This is the central part of a tiny servo's case; it holds the motor, the position sensor and the gear pins in line. Height z counts from its lower seam, x from mid-length; all axes lie on the centreline.

- Covers of 20 x 8.2 mm meet it at z = 0 and 8.5.
- Motor, 6 mm across, front edge rounded 0.4 mm: x = 5.7, front face at z = 4.45, pinion hub 2.1 mm.
- Sensor: x = -5.8, body 5.8 mm across with a flat 2.5 mm off axis, top at z = 4.45. Its 1.8 mm bush carries 17 N sideways.
- Hardened pins, their upper ends held by the top cover: 1 mm at x = -1.55, 0.8 mm at x = 2.45, up to 18 N sideways. Their gears rest at z = 6.5 and 5.6.
- Axes within 0.02 mm.
- Wheels up to 6.4 mm across turn above.
- Four 0.9 mm screws pass at x = ±8.75, y = ±2.8.
- A board, top at z = -2.5, must be held down.
- The lead's slot in the lower cover's end wall, 2.4 mm wide at x = -10, must be closed down to z = -4.
- See-through; motor up to 80 °C.
- 200,000 a year.

Everything that has to line up hangs on one deck, 1 mm thick, with its underside at z = 4.45. I mould the part in transparent ABS, so one tool sets all four axes.

The motor seat is 6.02 mm across for 2.8 mm, enough to centre the can in glue, and opens out below for draft. The chamfer at the top of the seat is only 0.2 mm, which clears the can's rounded edge by 0.03 mm; one of 0.3 mm would meet that edge first and stop the can's face about 0.06 mm short of the deck. The sensor's pocket has a matching flat, so its body can't turn. A plinth 0.85 mm high on the deck supports its bush over 1.7 mm instead of 0.85.

Press holes are 1.5% under the pins' size. The 1 mm pin sits 1.35 mm deep, because its pad rises to z = 6.5. The well round the gears is relieved to a radius of 3.3 mm, which leaves 0.8 mm of wall beside the largest wheels.

Small lips on both seams locate the covers, and two legs reach down to 0.1 mm above the board.

The part in FreeCAD (millimetres):

```python
"""Middle case. z = 0 is the lower seam; SEAM, DECK, the LEVELs, BOARD_UNDER, BOARD_TOP and TONGUE_END count from the servo's base, 6.7 below it."""

import FreeCAD as App
import Part
from FreeCAD import Vector
from math import atan2, cos, pi, radians, sin, sqrt, tan

LENGTH = 20
WIDTH = 8.2
BOTTOM_H, MIDDLE_H = 6.7, 8.5
SEAM = BOTTOM_H + MIDDLE_H
WELL_DEPTH, DECK_T = 3.05, 1  # the gear deck lies in a well of the middle case
DECK = SEAM - WELL_DEPTH
CORNER_R = 0.6
EDGE_R = 0.3
WALL, END_WALL = 1.05, 1.2
DRAFT = 0.5
SLOPE = tan(radians(DRAFT))
INNER_L, INNER_W = LENGTH - 2 * END_WALL, WIDTH - 2 * WALL
WAIST = SLOPE * MIDDLE_H  # a side: the middle case narrows by its draft toward the lower seam
INNER_R = 0.3
FIT = 0.05  # a side, between the case parts
LAP_T, LAP_H, LAP_L, LAP_X = 0.45, 0.5, 10.5, -1.75  # lapped lower seam
KEY_L, LIP_L = 1.2, 2.6  # lapped upper seam: two keys beside the last mesh and two lips at the motor locate the top cover
LEAD_IN = 0.15
GLUE_GAP = 0.02
SCREW_X, SCREW_Y = 17.5, 5.6
SCREW_CLEAR_D = 1
WELL_BOSS_R = 1.45  # the gear well has room for a full wall round each screw
STAGE_1_CENTRES = 3.25
STAGE_2_CENTRES = 4
STAGE_5_CENTRES = 4.25
OUTPUT_X = -5.8
PIN_A_X = OUTPUT_X + STAGE_5_CENTRES
PIN_B_X = PIN_A_X + STAGE_2_CENTRES
MOTOR_X = PIN_B_X + STAGE_1_CENTRES
WHEEL_GAP = 0.2
PRESS = 0.985  # a press bore, as a share of its pin
PAD_D, PAD_H = 1.8, 0.15
FACE_1 = 0.7
FACE_2 = 1
LEVEL_1 = DECK + PAD_H
LEVEL_2 = LEVEL_1 + FACE_1 + WHEEL_GAP
LEVEL_3 = LEVEL_2 + FACE_2 + WHEEL_GAP
GEAR_1_ROOM_R = 2.95
WHEEL_ROOM_R = 3.3
PIN_A_D = 1
PIN_A_DEPTH = 0.3
PIN_B_D = 0.8
PIN_B_DEPTH = 0.6
PLINTH_W = 3.6
SEAT_PLAY = 0.01  # on the diameter, round the potentiometer's bush
MOTOR_D = 6
MOTOR_GRIP = 3  # length of the glued seat, which centres the can; the bore opens out below it
MOTOR_SEAT_EDGE = 0.2  # chamfer at the top of the seat, clear of the can's 0.4 rounding
PINION_HOLE_D = 2.6
POT_D = 5.8
POT_FLAT = 2.5
POT_BUSH_D = 1.8
POT_SEAT_H = 2.4
BOARD_T = 0.6
BOARD_UNDER = 3.6
BOARD_TOP = BOARD_UNDER + BOARD_T
BOARD_PLAY = 0.1
LEG_X, LEG_L, LEG_T = -2, 1.3, 1.25
SLOT_W, TONGUE_END = 2.4, 2.7
UP = Vector(0, 0, 1)


def arc(x, y, radius, start, end):
    """Start, middle and end of an arc round (x, y), from angle to angle."""
    return [Vector(x + radius * cos(a), y + radius * sin(a), 0) for a in (start, (start + end) / 2, end)]


def mirrored(pieces, x, y):
    """Arcs and corners with their coordinates times x and y, in reverse order."""
    return [[Vector(x * p.x, y * p.y, 0) for p in reversed(piece)] for piece in reversed(pieces)]


def closed(pieces):
    """A closed wire through arcs (three points) and corners (one point), with lines between them."""
    edges = []
    for piece, following in zip(pieces, pieces[1:] + pieces[:1]):
        if len(piece) == 3:
            edges.append(Part.Arc(*piece).toShape())
        if (following[0] - piece[-1]).Length > 1e-6:
            edges.append(Part.LineSegment(piece[-1], following[0]).toShape())
    return Part.Wire(edges)


def rectangle(x_min, x_max, y_min, y_max, inset):
    x_min, x_max, y_min, y_max = x_min + inset, x_max - inset, y_min + inset, y_max - inset
    return closed([[Vector(x, y, 0)] for x, y in ((x_min, y_min), (x_max, y_min), (x_max, y_max), (x_min, y_max))])


def drafted(outline, z, height, inset=0):
    """The outline at z, drawn up or down by height and narrowing by the mould's draft."""
    start = outline(inset)
    end = outline(inset + SLOPE * abs(height))
    start.translate(Vector(0, 0, z))
    end.translate(Vector(0, 0, z + height))
    return Part.makeLoft([start, end], True, True)


def both_sides(shape):
    return [shape, shape.mirror(Vector(0, 0, 0), Vector(0, 1, 0))]


def case_outline(inset):
    x, y, r = LENGTH / 2 - CORNER_R, WIDTH / 2 - CORNER_R, CORNER_R - inset
    return closed([arc(x, y, r, 0, pi / 2), arc(-x, y, r, pi / 2, pi),
                   arc(-x, -y, r, pi, 3 * pi / 2), arc(x, -y, r, 3 * pi / 2, 2 * pi)])


def room_outline(inset):
    """The inside of the gear well, between its walls and the four screw bosses."""
    boss_x, boss_y = SCREW_X / 2, SCREW_Y / 2
    reach = WELL_BOSS_R + INNER_R
    # Centres of the fillets between a boss and the end wall, and a boss and the side wall
    end_x = INNER_L / 2 - INNER_R
    end_y = boss_y - sqrt(reach**2 - (boss_x - end_x) ** 2)
    side_y = INNER_W / 2 - INNER_R
    side_x = boss_x - sqrt(reach**2 - (boss_y - side_y) ** 2)
    end_angle = atan2(boss_y - end_y, boss_x - end_x)
    side_angle = atan2(boss_y - side_y, boss_x - side_x)
    quarter = [
        arc(end_x, end_y, INNER_R - inset, 0, end_angle),
        arc(boss_x, boss_y, WELL_BOSS_R + inset, pi + end_angle, pi + side_angle),
        arc(side_x, side_y, INNER_R - inset, side_angle, pi / 2),
    ]
    half = quarter + mirrored(quarter, -1, 1)
    return closed(half + mirrored(half, 1, -1))


def wiring_room_outline(inset):
    """The middle case's inside, round-ended at the potentiometer, less the motor's seat and the ribs of the board's legs."""
    half_w = INNER_W / 2 - WAIST
    motor_r = MOTOR_D / 2 + WALL
    # Centres of the fillets beside the motor's seat
    x = MOTOR_X - MOTOR_D / 2 - 2 * INNER_R
    y = sqrt((motor_r + INNER_R) ** 2 - (MOTOR_X - x) ** 2)
    angle = atan2(y, MOTOR_X - x)
    rib_left, rib_right = LEG_X - LEG_L / 2 - inset, LEG_X + LEG_L / 2 + inset
    rib_y = INNER_W / 2 - LEG_T - inset
    side = [
        arc(x, y, INNER_R - inset, -angle, 0),
        arc(x, half_w - INNER_R, INNER_R - inset, 0, pi / 2),
        [Vector(rib_right, half_w - inset, 0)],
        [Vector(rib_right, rib_y, 0)],
        [Vector(rib_left, rib_y, 0)],
        [Vector(rib_left, half_w - inset, 0)],
    ]
    motor = arc(MOTOR_X, 0, motor_r + inset, pi + angle, pi - angle)
    round_end = arc(OUTPUT_X, 0, half_w - inset, pi / 2, 3 * pi / 2)
    return closed([motor] + side + [round_end] + mirrored(side, 1, -1))


def pot_seat_outline(inset):
    """The block under the deck that takes the potentiometer."""
    return rectangle(-(LENGTH - WALL) / 2, LEG_X, -(WIDTH - WALL) / 2, (WIDTH - WALL) / 2, inset)


def leg_outline(inset):
    return rectangle(LEG_X - LEG_L / 2, LEG_X + LEG_L / 2, INNER_W / 2 - LEG_T, INNER_W / 2, inset)


def tongue_outline(inset):
    half_w = SLOT_W / 2 - FIT
    return rectangle(-INNER_L / 2 - END_WALL + WAIST, -INNER_L / 2, -half_w, half_w, inset)


deck = DECK - BOTTOM_H
under_deck = deck - DECK_T
seat_mouth = under_deck - POT_SEAT_H
case = drafted(case_outline, MIDDLE_H, -MIDDLE_H)
case = case.cut(drafted(wiring_room_outline, 0, under_deck))
case = case.fuse(drafted(pot_seat_outline, under_deck, -POT_SEAT_H))

# Gear well, widened round the second and third wheels
case = case.cut(drafted(room_outline, MIDDLE_H, -WELL_DEPTH))
for x, wheel in ((PIN_A_X, LEVEL_2), (PIN_B_X, LEVEL_3)):
    relief = SEAM - wheel + WHEEL_GAP
    case = case.cut(Part.makeCone(WHEEL_ROOM_R - SLOPE * relief, WHEEL_ROOM_R, relief, Vector(x, 0, MIDDLE_H - relief)))

# Deck: a plinth round the potentiometer's bush and pin A, clear of the first wheel, and a thrust face and press hole for each pin
plinth_h = LEVEL_2 - WHEEL_GAP - DECK
hump = closed([arc(PIN_A_X, 0, PLINTH_W / 2, -pi / 2, pi / 2), arc(OUTPUT_X, 0, PLINTH_W / 2, pi / 2, 3 * pi / 2)])
hump.translate(Vector(0, 0, deck))
plinth = Part.Face(hump).extrude(Vector(0, 0, plinth_h))
case = case.fuse(plinth.cut(Part.makeCylinder(GEAR_1_ROOM_R, plinth_h, Vector(PIN_B_X, 0, deck))))
for x, high, diameter, depth in ((PIN_A_X, LEVEL_2 - DECK, PIN_A_D, PIN_A_DEPTH), (PIN_B_X, PAD_H, PIN_B_D, PIN_B_DEPTH)):
    case = case.fuse(Part.makeCylinder(PAD_D / 2, high, Vector(x, 0, deck)))
    hole_r, sink_r = PRESS * diameter / 2, 0.6 * diameter
    sink_h = sink_r - hole_r
    case = case.cut(Part.makeCylinder(hole_r, depth + high, Vector(x, 0, deck - depth)))
    case = case.cut(Part.makeCone(hole_r, sink_r, sink_h, Vector(x, 0, deck + high - sink_h)))

# Motor bore: a glued seat under the deck, opening out toward the seam
seat_r = (MOTOR_D + GLUE_GAP) / 2
mouth_r = seat_r + SLOPE * (under_deck - MOTOR_GRIP)
bore = [(0, 0), (mouth_r + LEAD_IN, 0), (mouth_r, 2 * LEAD_IN), (seat_r, under_deck - MOTOR_GRIP), (seat_r, under_deck - MOTOR_SEAT_EDGE), (seat_r - MOTOR_SEAT_EDGE, under_deck),
        (PINION_HOLE_D / 2, under_deck), (PINION_HOLE_D / 2, deck), (0, deck), (0, 0)]
profile = Part.Face(Part.makePolygon([Vector(MOTOR_X + r, 0, z) for r, z in bore]))
case = case.cut(profile.revolve(Vector(MOTOR_X, 0, 0), UP, 360))

# Potentiometer seat, keyed by its flat
pot = Part.makeCylinder(POT_D / 2 + GLUE_GAP, POT_SEAT_H, Vector(OUTPUT_X, 0, seat_mouth))
pot = pot.cut(Part.makeBox(POT_D, 2 * POT_D, POT_SEAT_H, Vector(OUTPUT_X + POT_FLAT + GLUE_GAP, -POT_D, seat_mouth)))
case = case.cut(pot)
bush_r = (POT_BUSH_D + SEAT_PLAY) / 2
case = case.cut(Part.makeCone(bush_r + LEAD_IN, bush_r, LEAD_IN, Vector(OUTPUT_X, 0, under_deck)))
case = case.cut(Part.makeCylinder(bush_r, MIDDLE_H, Vector(OUTPUT_X, 0, 0)))

# Laps of both seams, legs that hold the board down, and the tongue that closes the lead's slot
added = []
for x, length in (((OUTPUT_X + PIN_A_X) / 2, KEY_L), (MOTOR_X, LIP_L)):
    lip = Part.makeBox(length, LAP_T, LAP_H, Vector(x - length / 2, INNER_W / 2, MIDDLE_H))
    lip = lip.makeChamfer(LEAD_IN, [e for e in lip.Edges if e.CenterOfMass.z > MIDDLE_H + LAP_H - 0.01])
    added += both_sides(lip)
added += both_sides(Part.makeBox(LAP_L, LAP_T, LAP_H, Vector(LAP_X - LAP_L / 2, INNER_W / 2, -LAP_H)))
added += both_sides(Part.makeBox(LEG_L, LEG_T, LAP_H, Vector(LEG_X - LEG_L / 2, INNER_W / 2 - LEG_T, -LAP_H)))
leg_end = BOARD_TOP + BOARD_PLAY - BOTTOM_H
leg = drafted(leg_outline, -LAP_H, leg_end + LAP_H, FIT)
leg = leg.makeChamfer(EDGE_R, [e for e in leg.Edges if e.CenterOfMass.z < leg_end + 0.01])
added += both_sides(leg)
added.append(drafted(tongue_outline, 0, TONGUE_END - BOTTOM_H))
for shape in added:
    case = case.fuse(shape)

for x in (-SCREW_X / 2, SCREW_X / 2):
    for y in (-SCREW_Y / 2, SCREW_Y / 2):
        case = case.cut(Part.makeCone(SCREW_CLEAR_D / 2, SCREW_CLEAR_D / 2 + WAIST, MIDDLE_H, Vector(x, y, 0)))

result = case.removeSplitter()
Part.show(result)
```
